The tool flange of a robot is driven at a right angle, 5.2 to 1, by a small pinion, and the drive must stay open in the middle for cables. You design the driven gear. Our shop cannot generate bevel or hypoid teeth.

Let x run from the wrist's centre toward the tool, in mm. The pinion's axis crosses at x = 0; it has 10 teeth, module 1, 25° pressure angle, shift 0.7, tip 13 across, with teeth from 23 to 31.5 off the tool axis. A still sleeve, 24 across, passes through the middle. The housing's cavity is 61 across with its floor at x = 3.65. In front, the inner ring of a 40 × 65 × 10 bearing begins at x = 36, with a picked shim of about 0.3 behind it. The flange's back lies at x = 38, with six M3 and a 3 mm pin on a 32 circle.

Peak torque is 16 N m, in grease. Build rate: 1,500 a year.

A crown wheel meshes with a plain spur pinion, and its tooth gaps can be milled, so it avoids the bevel generator. Ten teeth at 5.2 to 1 call for 52.

The teeth lie between 24 and 30 mm radius, within the pinion's length, and the wheel's 60 mm outside clears the cavity by 0.5 mm. At 27 mm the peak force is 16 / 0.027 = 0.59 kN. On such small teeth that means high flank pressure, so the wheel is 16MnCr5, turned from bar, milled and case-hardened. Each gap changes along its length to stay conjugate to the pinion.

The bore is 25 mm, 0.5 clear of the sleeve. A 46 mm hub bridges the distance to the bearing. Its ground 39.99 mm spigot centres it in the inner ring, and ends 0.3 mm short of the flange, so the screws clamp the ring and not the spigot. The shim sets the mesh.

Six screw holes and a pin hole start in the recess inside the teeth, where the heads find room.

The model, in CadQuery:

```python
"""Crown wheel. Its axis is z, which is the brief's x: it runs from the wrist's centre toward the tool."""

import math
import cadquery as cq

CLEAR = {3: 3.4, 4: 4.5, 5: 5.5, 6: 6.6, 10: 11}
SLIDE = 0.01
EDGE = 0.4

J6_BEARING = (40, 65, 10)
J6_BEARING_X = 36
MODULE = 1
PRESSURE = 25
SHIFT = 0.7
PINION_TEETH, CROWN_TEETH = 10, 52
CROWN_R, CROWN_TIP, CROWN_BACK, CROWN_HUB, CROWN_BORE, CROWN_PCD = (24, 30), 4.65, (10, 14), 46, 25, 32
CROWN_KNEE, CROWN_THROAT, CROWN_ROOT = 6.25, 0.52, 0.5  # a flank ends at this z or at this half width, over a round root of this depth
CROWN_SECTIONS = (23.8, 24.3, 25, 26, 27, 28, 29, 30.2)  # radii at which a gap is drawn
MESH_SHIM = 0.3

FLANGE_BACK = J6_BEARING_X + 2
PINION_BASE = MODULE * PINION_TEETH / 2 * math.cos(math.radians(PRESSURE))


def half_tooth(r):
    """Half the angle that a tooth of the pinion takes up at a radius, without backlash."""
    pressure, roll = math.radians(PRESSURE), math.acos(PINION_BASE / max(r, PINION_BASE))
    return (math.pi / 2 + 2 * SHIFT * math.tan(pressure)) / PINION_TEETH + math.tan(pressure) - pressure - math.tan(roll) + roll


CROWN_SHOULDER, CROWN_END = J6_BEARING_X - MESH_SHIM, FLANGE_BACK - 0.3
HUB_R, SPIGOT_R, BORE_R = CROWN_HUB / 2, (J6_BEARING[0] - SLIDE) / 2, CROWN_BORE / 2

# The half section as (radius, z) points, with its edges broken: up the outside, then down the bore
CROWN = [
    (CROWN_R[1] - EDGE, CROWN_TIP),
    (CROWN_R[1], CROWN_TIP + EDGE),
    (CROWN_R[1], CROWN_BACK[1] - EDGE),
    (CROWN_R[1] - EDGE, CROWN_BACK[1]),
    (HUB_R, CROWN_BACK[1]),
    (HUB_R, CROWN_SHOULDER - EDGE),
    (HUB_R - EDGE, CROWN_SHOULDER),
    (SPIGOT_R, CROWN_SHOULDER),
    (SPIGOT_R, CROWN_END - EDGE),
    (SPIGOT_R - EDGE, CROWN_END),
    (BORE_R + EDGE, CROWN_END),
    (BORE_R, CROWN_END - EDGE),
    (BORE_R, CROWN_BACK[0] + EDGE),
    (BORE_R + EDGE, CROWN_BACK[0]),
    (CROWN_R[0], CROWN_BACK[0]),
    (CROWN_R[0], CROWN_TIP + EDGE),
    (CROWN_R[0] + EDGE, CROWN_TIP),
]


def crown_flank(r):
    """At each radius a gap is that of the rack which the pinion would drive there: (half width, z) at its mouth and its knee."""
    rolling = r * PINION_TEETH / CROWN_TEETH
    half, slope = rolling * half_tooth(rolling), math.tan(math.acos(PINION_BASE / rolling))
    return [(half - (z - rolling) * slope, z) for z in (CROWN_TIP - 0.1, min(CROWN_KNEE, rolling + (half - CROWN_THROAT) / slope))]


def gap_section(r):
    """The outline of a gap at a radius."""
    (wide, mouth), (narrow, knee) = crown_flank(r)
    return (
        cq.Workplane("YZ", origin=(r, 0, 0))
        .moveTo(narrow, knee)
        .lineTo(wide, mouth)
        .lineTo(-wide, mouth)
        .lineTo(-narrow, knee)
        .threePointArc((0, knee + CROWN_ROOT), (narrow, knee))
        .close()
        .val()
    )


groove = cq.Solid.makeLoft([gap_section(r) for r in CROWN_SECTIONS])

wheel = (
    cq.Workplane("XZ")
    .polyline(CROWN)
    .close()
    .revolve(360, (0, 0, 0), (0, 1, 0))
    # screw holes
    .faces(">Z")
    .workplane(origin=(0, 0, 0))
    .polarArray(CROWN_PCD / 2, 30, 360, 6)
    .hole(CLEAR[3])
    # dowel hole, between two screws of the bolt circle
    .faces(">Z")
    .workplane(origin=(0, 0, 0))
    .pushPoints([(CROWN_PCD / 2, 0)])
    .hole(3)
)

# every other gap, then those between
for first in (0, 1):
    gaps = (
        cq.Workplane("XY")
        .polarArray(0, first * 360 / CROWN_TEETH, 360, CROWN_TEETH // 2)
        .eachpoint(lambda loc: groove.moved(loc))
    )
    wheel = wheel.cut(gaps)

result = wheel
```
